The tail of a slow lead screw needs a plain bearing that also stops the screw when it pushes backward. 400 are needed a year.

- Housing: an aluminium block with a 10 mm hole, 10.5 mm deep, entered from the block's face. The bearing must stay in it without screws.
- Journal: stainless steel, 5.94 mm, up to 120 rpm.
- The screw's shoulder is the end of its 5/16-24 UNF thread, 7.94 mm across with a 0.3 mm chamfer, and ends 1.65 mm in front of the block's face. End play between it and this part: 0.1 to 0.2 mm.
- Backward push: up to 60 N, for a minute at a time. If the motor stalls with the slide against its rear stop, up to 340 N at standstill. A separate bearing takes the main thrust.
- Greased at assembly, not serviced afterwards.

A flanged bush does both jobs: the bore guides the journal and the flange meets the shoulder. I turn it from phosphor bronze, which runs well against stainless steel with a little grease.

The flange is 1.5 mm thick. With the shoulder 1.65 mm from the block that leaves 0.15 mm of end play, in the middle of the range. It's 13 mm across, so it rests on the block around the hole and pushing back can't drive the bush in.

The shank is 10 mm long, half a millimetre short of the hole, so the flange seats first. It's 10.03 mm across for a press fit, and its last millimetre tapers to start it straight.

The bore is turned to 6 mm, 0.06 mm over the journal. The press fit closes it by about 0.01 mm, which leaves 0.05 mm to run in. Between the chamfers lies a ring of about 8 mm², but the thread's groove takes a third of it. On the 5.3 mm² left, 60 N gives some 11 MPa, which is modest at 120 rpm. The 340 N of a stall give some 65 MPa at standstill, under half the bronze's yield strength.

The model, in CadQuery:

```python
"""Screw bush."""

import cadquery as cq

LEAD_IN = 0.3
JOURNAL = 6
BUSH_FLANGE = 1.5
BUSH_L = 10
BUSH_PRESS = 0.03
SCREW_BUSH_D = 10
BUSH_LIP = 1.5

bore = JOURNAL
seat = SCREW_BUSH_D

a, b, f = bore / 2, (seat + BUSH_PRESS) / 2, seat / 2 + BUSH_LIP

# The (radius, z) outline of a round piece.
bush = (
    cq.Workplane("XZ")
    .polyline([
        (a, -BUSH_L),
        (b - LEAD_IN, -BUSH_L),
        (b, 1 - BUSH_L),
        (b, 0),
        (f, 0),
        (f, BUSH_FLANGE - LEAD_IN),
        (f - LEAD_IN, BUSH_FLANGE),
        (a + LEAD_IN, BUSH_FLANGE),
        (a, BUSH_FLANGE - LEAD_IN),
    ])
    .close()
    .revolve(360, (0, 0, 0), (0, 1, 0))
)

result = bush
```
